This is the housing of a 12 W underwater lamp for 30 bar. Distances run backward from the face that the glass rests on.

- The glass is 33 mm across, on a 28 x 1.5 O-ring. A bezel 40 mm across, threaded M36 x 1 inside, presses it down; its skirt ends at 8 mm.
- A reflector 25.6 mm across sits behind the glass.
- The emitter's heat plate, M25 x 1 and 7 mm thick, screws in from the front until its back lies at 12 mm. About 8 W must leave through it.
- Behind it goes a driver board, 21.4 mm across, with its wires, as far as 35 mm.
- At the rear a cable fitting enters: M10 x 1, stem 18 mm, 14 mm hexagon, O-ring 10 x 1.5.
- A clamp 16 mm wide with a 36 mm bore slides on from behind, up to a stop at 18 mm.
- 160 a year.

Heat and pressure both ask for metal. Every feature is round, so the body is turned from aluminium 6061 and anodised. It is 50 mm long.

Inside, the bores step down from the front: 26 mm for the reflector, the M25 thread with a shoulder at 12 mm, then a 22 mm well to 37 mm for driver and wires. The heat plate bears on that shoulder, so heat crosses from metal to metal.

The outer shoulder behind the M36 thread lies at 8.5 mm, half a millimetre clear of the bezel. The bezel therefore always presses on the glass. Under that thread the wall is 4.3 mm: 3 x 17.3 / 4.3 = 12 MPa.

From 18 mm back the outside drops to 36 mm, which makes the clamp's stop. Three cooling grooves, 2 mm deep, start where the well ends, so they do not thin its wall. The rear face has a seat 1.2 mm deep for the fitting's O-ring.

CAD program (build123d, mm):

```python
"""Lamp body. z points forward along the beam, and z = 0 is the bezel's front face: the glass rests at z = -6, from where the brief's distances run backward."""

from build123d import *

PORT_THREAD = 10
PORT_CORD = 1.5
PORT_SEAT_D = 13.5
PORT_SEAT_H = 1.2
LAMP_D = 40
LAMP_NECK_D = 36
LAMP_L = 56
BEZEL_L = 14
BEZEL_LIP = 2
LAMP_THREAD = 36
GLASS_T = 4
GLASS_SEAT = -BEZEL_LIP - GLASS_T
LAMP_RING, LAMP_GROOVE_W = 28, 2.1
LAMP_BORE, LAMP_WELL, LAMP_WELL_Z = 26, 22, -43
SINK_THREAD = 25
SINK_Z = -18
SINK_T = 7
SINK_RELIEF = (25.4, 2)
STAR_Z = SINK_Z + SINK_T
LAMP_SHOULDER, FIN_GROOVES, FIN_GROOVE = -24, (-45, -49, -53), (2, 2)
DOWN = (Align.CENTER, Align.CENTER, Align.MAX)


def bore(d, depth):
    """Flat-bottomed holes, down from the current locations."""
    Cylinder(d / 2, depth, align=DOWN, mode=Mode.SUBTRACT)


def outline(points, plane=Plane.XZ):
    """A closed outline. A point (u, v, radius) is reached by an arc, clockwise if the radius is positive."""
    with BuildSketch(plane) as sketch:
        with BuildLine():
            for a, b in zip(points, [*points[1:], points[0]]):
                RadiusArc(a[:2], b[:2], b[2]) if len(b) == 3 else Line(a[:2], b[:2])
        make_face()
    return sketch.sketch


def stem_profile(d, length, pitch, shank=0):
    """A thread from its tip up to the shoulder at z = 0, with its relief. A plain shank backs an O-ring."""
    r, root = d / 2, d / 2 - 0.7 * pitch
    return [(root, -length), (r, 0.7 * pitch - length), (r, -2 * pitch - shank), (root, -2 * pitch - shank), (root, -shank), *([(r, -shank), (r, 0)] if shank else [])]


def lamp_profiles():
    """The front end outside and inside, from the glass's seat back; the rear end outside, from the back face forward."""
    front = [(r, -BEZEL_L - 0.5 - z) for r, z in stem_profile(LAMP_THREAD, BEZEL_L + 0.5 + GLASS_SEAT, 1)] + [(LAMP_D / 2, -BEZEL_L - 0.5), (LAMP_D / 2, LAMP_SHOULDER)]
    inside = [(LAMP_BORE / 2, GLASS_SEAT), (LAMP_BORE / 2, STAR_Z), (SINK_THREAD / 2, STAR_Z), (SINK_THREAD / 2, SINK_Z), (LAMP_WELL / 2, SINK_Z), (LAMP_WELL / 2, LAMP_WELL_Z)]
    rear = [(LAMP_NECK_D / 2 - 1, -LAMP_L), (LAMP_NECK_D / 2, 1 - LAMP_L), (LAMP_NECK_D / 2, LAMP_SHOULDER)]
    return front, inside, rear


front, inside, rear = lamp_profiles()
with BuildPart() as body:
    revolve(outline([*front, *reversed(rear), (PORT_THREAD / 2, -LAMP_L), (PORT_THREAD / 2, LAMP_WELL_Z), *reversed(inside)]), Axis.Z)
    with BuildSketch(Plane.XZ):
        with Locations(*[(LAMP_NECK_D / 2, z) for z in FIN_GROOVES]):
            Rectangle(2 * FIN_GROOVE[1], FIN_GROOVE[0], align=(Align.CENTER, Align.MIN))
        with Locations(((LAMP_RING + PORT_CORD) / 2, GLASS_SEAT)):
            Rectangle(LAMP_GROOVE_W, 2 * PORT_SEAT_H)
        with Locations((0, SINK_Z)):
            Rectangle(SINK_RELIEF[0] / 2, SINK_RELIEF[1], align=Align.MIN)
    revolve(axis=Axis.Z, mode=Mode.SUBTRACT)
    with Locations((0, 0, PORT_SEAT_H - LAMP_L)):
        bore(PORT_SEAT_D, PORT_SEAT_H)

result = body.part
```
